Students lock a ball joint with this hand-turned nut, two hands at a time, with 5 N m in normal use and 10 N m at worst. Taking the ball's centre as zero: the ball is 30 mm across and rests in a seat on a fixed neck. The neck's top is 3 mm below zero, and it has a right-hand outside thread, 42 × 4 mm, 1.2 mm deep with 30 degree flanks, starting about 27 mm below. A shoulder lies at 34.5 mm below. The nut must press the ball down into its seat, yet pass over a peg that widens to 25 mm; the peg's 14 mm stem tilts at least 30 degrees. Everything stays within a 155 mm square. Hands are often wet. There are 50,000 to make each year, and our moulding machines have no unscrewing cores.

Wet hands need something to push against, so five round-tipped spokes reach 66 mm from the axis, tied by a ring. At 5 N m, two hands at 60 mm radius push with about 42 N each.

It is injection moulded in ABS, parted through spokes and ring. Four slots from below core each spoke, with ribs left between. The bore is moulded plain and its thread chased on a lathe.

The mouth is 27.8 mm wide: the peg passes, the ball does not. Under it a conical lip touches the ball 20 degrees above its equator, where the ring force is 2.9 times the thread's pull, but the wedge still lets go. The dished top gives the stem room to tilt.

The hub ends 9 mm above the shoulder. A 3 mm counterbore at its foot lets it tighten about 2 mm further before it meets the thread's end.

CAD program (CadQuery, mm):

```python
"""Wheel."""

from math import cos, radians, sin, tan

import cadquery as cq

DRAFT, CORE_DRAFT = 1, 0.7
NECK_R = 21
BALL_H = 164
WEDGE = 20
THREAD_H = 137
PITCH, THREAD_DEPTH, FLANK, THREAD_PLAY = 4, 1.2, 30, 0.2
WHEEL_ROOT_W = 1.3
COUNTERBORE_R, COUNTERBORE_H = 21.4, 3  # leaves the wheel over 2 mm to tighten before it meets the thread's end
WHEEL_TURNS = 7.25  # of its groove, which runs out with no relief, as an unscrewing core would leave it; here it is chased
HUB_R, HUB_BOTTOM, HUB_TOP = 25, -25.5, 10
DISH_R, MOUTH_R, MOUTH_TOP = 23, 13.9, 6.4
LIP_BOTTOM, ROOF_H = 3.5, 5.5
SPOKES, SPOKE_Z, SPOKE_REACH = 5, -6.8, 66.3
SPOKE_ROOT_D, SPOKE_D, SPOKE_END_D, SPOKE_END_R = 9, 11.2, 8.4, 3.2
SLOTS, SLOT_PITCH, SLOT_R, SLOT_L, SLOT_W, SLOT_TOP = 4, 9.8, 44, 8, 2.2, 1.6  # the spokes are cored from below, between ribs
RING_R, RING_D = 42.8, 5.4
BALL_R = 15
WHEEL_TURN = -23
SLOPE, CORE_SLOPE = tan(radians(DRAFT)), tan(radians(CORE_DRAFT))
MOUTH_H = (BALL_R - MOUTH_R * cos(radians(WEDGE))) / sin(radians(WEDGE))
WHEEL_BORE_R, WHEEL_ROOT_R = NECK_R - THREAD_DEPTH + THREAD_PLAY, NECK_R + THREAD_PLAY
WHEEL_THREAD_Z = THREAD_H - BALL_H + PITCH * (WHEEL_TURN / 360 - 0.5) + 0.75 * THREAD_PLAY


def corners(*points):
    """A selector of the sketch's corners nearest to the points."""
    selector = cq.selectors.NearestToPointSelector(points[0])
    for point in points[1:]:
        selector = selector + cq.selectors.NearestToPointSelector(point)
    return selector


def thread_groove(root_r, root_w, open_r, start, turns):
    """The turns of a thread's groove that passes the height start on the -x side and ends so many turns higher."""
    open_w = root_w + 2 * abs(open_r - root_r) * tan(radians(FLANK))
    path = cq.Wire.makeHelix(PITCH, PITCH, NECK_R)
    turn = (
        cq.Workplane("XZ")
        .polyline([(root_r, -root_w / 2), (open_r, -open_w / 2), (open_r, open_w / 2), (root_r, root_w / 2)])
        .close()
        .sweep(path, isFrenet=True)
        .rotate((0, 0, 0), (0, 0, 1), 180 + 360 * (turns % 1))
    )
    return [turn.translate((0, 0, start + (k + turns % 1) * PITCH)) for k in range(int(turns))]


def wheel_moulding():
    """The wheel before its thread is cut."""
    mouth, lip = (MOUTH_R, MOUTH_H), (MOUTH_R + (MOUTH_H - LIP_BOTTOM) * tan(radians(WEDGE)), LIP_BOTTOM)
    roof, entry = ((WHEEL_BORE_R + (SPOKE_Z - z) * CORE_SLOPE, z) for z in (ROOF_H, HUB_BOTTOM + COUNTERBORE_H + THREAD_DEPTH))
    counterbore = (COUNTERBORE_R, HUB_BOTTOM + COUNTERBORE_H), (COUNTERBORE_R + COUNTERBORE_H * 2 * SLOPE, HUB_BOTTOM)
    root, end = HUB_R - 2, (SPOKE_REACH, SPOKE_END_D / 2)

    outline = (
        cq.Sketch()
        .arc((root, SPOKE_ROOT_D / 2), (RING_R, SPOKE_D / 2), end)
        .segment((SPOKE_REACH, 0))
        .segment((root, 0))
        .close()
        .assemble()
        .vertices(corners(end))
        .fillet(SPOKE_END_R)
    )
    spoke = cq.Workplane("XY").placeSketch(outline).revolve(360, (0, 0, 0), (1, 0, 0)).translate((0, 0, SPOKE_Z))

    # drawn at their wide lower end
    spread = 2 * SPOKE_D * SLOPE
    slots = (
        cq.Workplane("XY", origin=(SLOT_R, 0, SPOKE_Z + SLOT_TOP - SPOKE_D))
        .rarray(SLOT_PITCH, 1, SLOTS, 1)
        .slot2D(SLOT_L + spread, SLOT_W + spread)
        .extrude(SPOKE_D, taper=DRAFT)
        .faces(">Z")
        .edges()
        .fillet(SLOT_W / 3)
    )

    points = [
        mouth, lip, roof, entry, *counterbore, (HUB_R - (SPOKE_Z - HUB_BOTTOM) * SLOPE, HUB_BOTTOM), (HUB_R, SPOKE_Z),
        (HUB_R - (HUB_TOP - SPOKE_Z) * SLOPE, HUB_TOP), (DISH_R, HUB_TOP), (MOUTH_R + 0.1, MOUTH_TOP),
    ]
    hub = (
        cq.Sketch()
        .polygon([*points, mouth])
        .vertices(corners((HUB_R, HUB_TOP), (DISH_R, HUB_TOP), (HUB_R, HUB_BOTTOM), roof))
        .fillet(1)
    )
    ring = (
        cq.Workplane(obj=cq.Solid.makeTorus(RING_R, RING_D / 2))
        .rotate((0, 0, 0), (0, 0, 1), 180 / SPOKES)
        .translate((0, 0, SPOKE_Z))
    )
    wheel = cq.Workplane("XZ").placeSketch(hub).revolve(360, (0, 0, 0), (0, 1, 0)).union(ring)
    angles = [360 / SPOKES * k for k in range(SPOKES)]
    for angle in angles:
        wheel = wheel.union(spoke.rotate((0, 0, 0), (0, 0, 1), angle))
    for angle in angles:
        wheel = wheel.cut(slots.rotate((0, 0, 0), (0, 0, 1), angle))
    return wheel


wheel = wheel_moulding()
for turn in thread_groove(WHEEL_ROOT_R, WHEEL_ROOT_W, WHEEL_BORE_R - 0.3, WHEEL_THREAD_Z, WHEEL_TURNS):
    wheel = wheel.cut(turn)

result = wheel
```
